Design one of the two skins round the drum-shaped base of a robot. It keeps fingers and dust out, is seen by every customer, and must come off sideways while the arm stands above it.

Datum: drum axis, z = 0 on the base flange, 0° at the connectors.
- The other skin covers 172° to 358°.
- Behind the skin, posts at 52° and 142° and a deck rim reach radius 71.05. M3 threads wait in the posts at z 9, and in the rim at 45° and 135°, z 91.
- Above, from z 99.7, the deck has a lip of radius 72; the skin should end flush with it.
- At 0° a connector block, 46 mm wide and 63 high, stands out through the skin.

It carries no load beyond handling. One per robot, 100 robots a year.

A skin that comes off sideways can wrap hardly more than half the drum. This one covers 173.4°, from 358.3° to 171.7°, and leaves a joint of 0.3° to its neighbour at each end.

It is 0.8 mm stainless 304, polished. With its outside at radius 72 it lies flush with the deck's lip, and its inside clears posts and rim by 0.15 mm. The height of 99.5 mm leaves 0.2 mm under the lip.

The blank is cut by laser in the flat with all its openings, then rolled, so no hole has to be made in a curved sheet. Four holes of Ø3.4 take M3 screws. At the connector end a notch goes round half the block with 0.3 mm of gap. Above it the sheet runs on, so the joint there stands close to the middle of the block.

The model, in CadQuery:

```python
"""Far drum wrap. The top of the base flange, z = 0 in the brief, lies at z = 33 here."""

import math
import cadquery as cq

CLEARANCE = {3: 3.4}

FLANGE_TOP = 33
DRUM_R, WRAP, WRAP_TOP = 72, 0.8, 132.5
FAR_WRAP = (358.3, 173.4)
DRUM_INSIDE = DRUM_R - WRAP
WRAP_LOW, WRAP_HIGH, WRAP_LOW_ANGLES, WRAP_HIGH_ANGLES = 42, 124, (52, 142), (45, 135)
PANEL_HALF = 23
PANEL_TOP = 96


def ring(r0, r1, z0, z1, first, sweep):
    """Part of a ring about z, from the angle first on."""
    return (
        cq.Workplane("XZ")
        .moveTo(r0, z0)
        .rect(r1 - r0, z1 - z0, centered=False)
        .revolve(sweep, (0, 0, 0), (0, 1, 0))
        .rotate((0, 0, 0), (0, 0, 1), first)
    )


def wrap_angle(width):
    """Half the angle that an opening of this width takes of the wrap."""
    return math.degrees(math.asin(width / 2 / DRUM_INSIDE))


WRAP_HOLES = [(a, WRAP_LOW) for a in WRAP_LOW_ANGLES] + [(a, WRAP_HIGH) for a in WRAP_HIGH_ANGLES]

first, sweep = FAR_WRAP
wrap = ring(DRUM_INSIDE, DRUM_R, FLANGE_TOP, WRAP_TOP, first, sweep)

for angle, level in WRAP_HOLES:
    drill = (
        cq.Workplane("YZ", origin=(DRUM_R - 3, 0, level))
        .circle(CLEARANCE[3] / 2)
        .extrude(4)
        .rotate((0, 0, 0), (0, 0, 1), angle)
    )
    wrap = wrap.cut(drill)

half = wrap_angle(2 * PANEL_HALF + 0.6)
wrap = wrap.cut(ring(DRUM_INSIDE - 1, DRUM_R + 1, FLANGE_TOP - 1, PANEL_TOP + 0.3, -half, 2 * half))

result = wrap
```
